A walking robot's hip joins two hobby servos with crossed axes. One bracket design must hold either servo, and two brackets make a hip: 2,400 a year.

Datum: underside of the servo's ears z = 0, middle of its case x = y = 0.

- Servo: case 40.4 x 20 mm, reaching 26.7 mm below the ears; M4 holes on 49.5 x 10 mm; output axis at x = 10.1 or -10.1, as it may face either way. A lead grommet juts 2.5 mm from one end, so the servo slides in from the side.
- In the swing servo's bracket, an M3 pivot screw enters from below, exactly in line with the output, against a face at z = -31.1.
- The two output axes are square to each other and 30 mm apart; each lies 13 mm below the other servo's ears.
- On the side away from the other servo, the swing bracket must stay within 41 mm of its output axis.
- Load: 11 N upward, 83 mm out from the swing axis.

A channel bent from 2 mm 5052-H32 gives all three faces with two bends: tabs for the ears, a back to join on, and a floor for the pivot. Its open side and the 41 mm gap between the tabs let the servo slide in.

The back's outer face is 15 mm from the servo's middle, half of 30, so two identical brackets meet back to back. Four M2.5 bolts sit on a 9 mm square centred 13 mm down the output line; a square still matches when one bracket is turned 90°. At that joint 11 N x 68 mm is 0.75 N m, or 42 N on each of two bolts.

Bolt squares and pivot holes are doubled at x = ±10.1 for either servo direction. The floor leaves 2.4 mm under the case, enough for a clinch nut 1.5 mm high.

Bending shifts holes, so the 4.1 mm ear holes and 4.2 mm pivot holes are drilled afterwards in one jig. The holes in the servo's ears are 4.4 mm, which still leaves it 0.25 mm of play each way, so the swing servo's nuts are tightened in a gauge that holds its output within 0.05 mm of the pivot's axis. Rounded corners on the tabs' open side keep the sweep there to 40.2 mm.

CAD program (build123d, mm):

```python
"""Hip bracket. A servo sits between the two tabs, either way round; the back is at +y and the floor carries the pivot."""

from build123d import *

SERVO_L = 40.4
SERVO_OFFSET = 10.1  # from the middle of the case to the output
EAR_PITCH = (49.5, 10)
WINDOW = SERVO_L + 0.6  # gap that takes the case
HORN_TOP = 17
PLATE_T, SHEET_T, BEND_R = 3, 2, 2
M2_5_HOLE = 2.9
EAR_BOLT_HOLE = 4.1  # close on M4, and drilled in one jig with the pivot's hole
CORNER_R = 2
BELLY = 7  # underside of the robot's bottom plate above the ground, from which BOTTOM_Z, ROOF_Z and PIVOT_Z count too
PILLAR_L = 50
FLANGE_T = 0.9
PIVOT_FLOAT, PIVOT_SHIM_T = 0.5, 0.5  # from the plate up to the bearing's flange; from the inner ring up to the bracket
CLINCH_HOLE = 4.2  # for an M3 self-clinching nut
BOTTOM_Z = BELLY + PLATE_T  # upper face of the bottom plate
ROOF_Z = BOTTOM_Z + PILLAR_L  # underside of the top plate
COXA = 30
BRACKET_L, BRACKET_REACH = 58, 11  # over the tabs; tabs and floor beyond the servo's middle plane
BRACKET_TAPER = (10, 25)  # depths between which the back narrows to the floor's width
BRACKET_CROSS, BRACKET_BOLTS = 13, 9  # depth and side of the square of bolts that joins two brackets
PIVOT_Z = BOTTOM_Z + PIVOT_FLOAT + FLANGE_T + PIVOT_SHIM_T  # underside of the swing bracket's floor
BRACKET_DEPTH = ROOF_Z - HORN_TOP - PIVOT_Z


def ear_holes(middle=0):
    """Centres of the four holes in a servo's ears, about the middle of its case."""
    return [(middle + i * EAR_PITCH[0] / 2, j * EAR_PITCH[1] / 2) for i in (-1, 1) for j in (-1, 1)]


def bracket_bolts(middle):
    return [(middle + i * BRACKET_BOLTS / 2, -BRACKET_CROSS + j * BRACKET_BOLTS / 2) for i in (-1, 1) for j in (-1, 1)]


back, bend = COXA / 2, BEND_R + SHEET_T
with BuildPart() as bracket:
    with BuildSketch(Plane.YZ) as section:
        with Locations((-BRACKET_REACH, 0)):
            Rectangle(BRACKET_REACH + back, BRACKET_DEPTH, align=(Align.MIN, Align.MAX))
        fillet(section.vertices().group_by(Axis.X)[-1], bend)
        with Locations((back - SHEET_T, -SHEET_T)):
            RectangleRounded(BRACKET_L, BRACKET_DEPTH - 2 * SHEET_T, BEND_R, align=(Align.MAX, Align.MAX), mode=Mode.SUBTRACT)
    extrude(amount=BRACKET_L / 2, both=True)
    with BuildSketch(Plane.XZ):
        half = [(WINDOW / 2, -bend), (WINDOW / 2, 1), (BRACKET_L / 2, 1), (BRACKET_L / 2, -BRACKET_TAPER[0]), (WINDOW / 2, -BRACKET_TAPER[1]), (WINDOW / 2, -BRACKET_DEPTH - 1)]
        Polygon(*half[::-1], *[(-x, z) for x, z in half], align=None)
        with Locations(*bracket_bolts(-SERVO_OFFSET), *bracket_bolts(SERVO_OFFSET)):
            Circle(M2_5_HOLE / 2, mode=Mode.SUBTRACT)
    extrude(amount=COXA, both=True, mode=Mode.INTERSECT)
    fillet(bracket.edges().filter_by(Axis.Z).group_by(Axis.Y)[0], CORNER_R)
    with Locations(*ear_holes()):
        Hole(EAR_BOLT_HOLE / 2, bend)
    with Locations(*[(x, 0, -BRACKET_DEPTH) for x in (-SERVO_OFFSET, SERVO_OFFSET)]):  # pivot, in line with the output
        Hole(CLINCH_HOLE / 2, bend)

result = bracket.part
```
